The tail of our two-wheeled robot slides on a plastic button. Please design what holds that button under the deck. The datum is the deck's underside on the centre line, at the skid: x across, y back, z up, in mm.

- Deck: 3 thick, M3 screws from above at x = ±19.05, y = 0. They reach 4.2 below its underside and are undone now and then.
- Button: 14 across, shoulder at z = −40.5. A spigot 8 across and 2 high rises from it, tapped M3 from the top. The button is fitted before the bracket goes on the deck, and gets replaced when worn.
- Battery holder: its rear face is at y = −9.25.

The floor pushes up with 12 N at most and drags with 3.6 N in any direction, 53.5 below the deck. Quantity: 200 a year.

The upward push is small; drag at the end of a long lever is what bends this part. Two legs lean in from a 50 mm flange to a foot 5 mm thick. Printed in PLA on its side, the layers run down both legs, so bending doesn't pull them apart.

Fore and aft, the legs see 3.6 N x 48.5 mm = 175 N mm. Two sections of 4 x 14 mm make that 0.7 MPa. The 14 mm depth matches the button and stays 2.25 mm clear of the battery holder.

The flange is 5 mm thick for brass inserts, since its screws come out again. In the foot, a seat 8.4 mm across and 2.2 mm deep takes the spigot, so side load doesn't fall on the screw alone; 2.8 mm remain under the screw's head. A 7 mm hole in the flange lets a driver down to that screw.

CAD program (CadQuery, mm):

```python
"""Skid bracket."""

import cadquery as cq

GRID = 12.7
DECK_T = 3
DECK_TOP = 56.5
UNDER = DECK_TOP - DECK_T
BED_CHAMFER, LEAD_IN = 0.4, 0.5
M3_CLEAR = 3.4
FLANGE_T = 5
INSERT_D = 4
SKID_Y, SKID_W, SKID_T = 7.5 * GRID, 50, 14
SKID_HOLES = [(x * GRID, SKID_Y) for x in (-1.5, 1.5)]
LEG_TOP, LEG_FOOT, LEG_T, FOOT_T = 14, 8.5, 4, 5
DRAG_H = 13
SPIGOT_D = 8
SPIGOT_H = 2


def insert_seats(body, holes):
    """Cut a flange for its inserts: a hole right through, with a lead-in on the face at z = 0."""
    return (
        body.faces(">Z").workplane(origin=(0, 0, 0))
        .pushPoints(holes)
        .cskHole(INSERT_D, INSERT_D + 2 * BED_CHAMFER, 90, depth=FLANGE_T)
    )


foot = DRAG_H - UNDER
bracket = (
    cq.Workplane("XZ", origin=(0, SKID_T / 2, 0))
    .polyline([
        (-SKID_W / 2, 0), (SKID_W / 2, 0), (SKID_W / 2, -FLANGE_T), (LEG_TOP, -FLANGE_T),
        (LEG_FOOT, foot), (-LEG_FOOT, foot), (-LEG_TOP, -FLANGE_T), (-SKID_W / 2, -FLANGE_T),
    ]).close()
    .polyline([
        (LEG_TOP - LEG_T, -FLANGE_T), (LEG_T - LEG_TOP, -FLANGE_T),
        (LEG_T - LEG_FOOT - 1, foot + FOOT_T), (LEG_FOOT - LEG_T + 1, foot + FOOT_T),
    ]).close()
    .extrude(SKID_T)
    .edges("|Y").filter(lambda e: e.Center().z < -1).fillet(1)
)
bracket = insert_seats(bracket, [(x, 0) for x, y in SKID_HOLES])
bracket = (
    bracket.faces(">Z").workplane(origin=(0, 0, 0))
    .hole(7, FLANGE_T)  # way for the driver
    .faces("<Z").workplane(origin=(0, 0, foot))
    .cboreHole(M3_CLEAR, SPIGOT_D + 0.4, SPIGOT_H + 0.2, depth=FOOT_T)
    .faces("<Z").edges("%CIRCLE").chamfer(LEAD_IN)
)

result = bracket
```
